Four places in a drone's frame have no wall or rail near them, and there the two decks need holding 46 mm apart. Design one spacer for all four.

Each deck is 3 mm thick with a 4.5 mm hole on the spacer's axis. An M4 x 10 screw comes through it from outside, at top and bottom alike. Count on 2 kN of clamping force from a screw. Control leads run past, so nothing may reach further than 11 mm from the axis, and edges must not chafe them. Spray mist reaches this space. With 800 aircraft a year that makes 3,200 spacers.

A round post suits a lathe and has no corners to rub the leads. It is turned from 6061-T6, faced to 46 mm, tapped at both ends and anodised.

At 9 mm diameter it leaves 2.5 mm of metal round an M4 thread and stays far inside the 11 mm radius. The 2 kN clamp acts on the end face between the deck's 4.5 mm hole and the chamfer, 8.2 mm across: a ring of 37 mm², about 54 MPa, so the post will not shorten noticeably. Each screw reaches 7 mm past its deck; the threads are 9 mm long with the drill going deeper still, so the screw pulls the deck down before it runs out of thread. The two holes do not meet. Both rims have a 0.4 mm chamfer, and as the ends are alike the post can go in either way up.

CAD program (CadQuery, mm):

```python
"""Frame post."""

import cadquery as cq

PITCH = {2.5: 0.45, 3: 0.5, 4: 0.7, 5: 0.8, 6: 1, 10: 1.5}  # ISO metric coarse


def tapped(body, end, size, length):
    """A tapped hole, drilled three pitches deeper than its thread."""
    d = round(size - PITCH[size], 2)
    depth = round(length + 3 * PITCH[size], 1)
    return body.faces(end).workplane(origin=(0, 0, 0)).cboreHole(d, size, length, depth)


FRAME_H = 46
POST_D = 9


def end_holes(body, length=9):
    """M4 from below and from above, for the screws of both plates."""
    for end in ("<Z", ">Z"):
        body = tapped(body, end, 4, length)
    return body


post = (
    cq.Workplane("XY")
    .circle(POST_D / 2)
    .extrude(FRAME_H / 2, both=True)
    .faces("<Z or >Z")
    .edges()
    .chamfer(0.4)
)
post = end_holes(post)

result = post
```
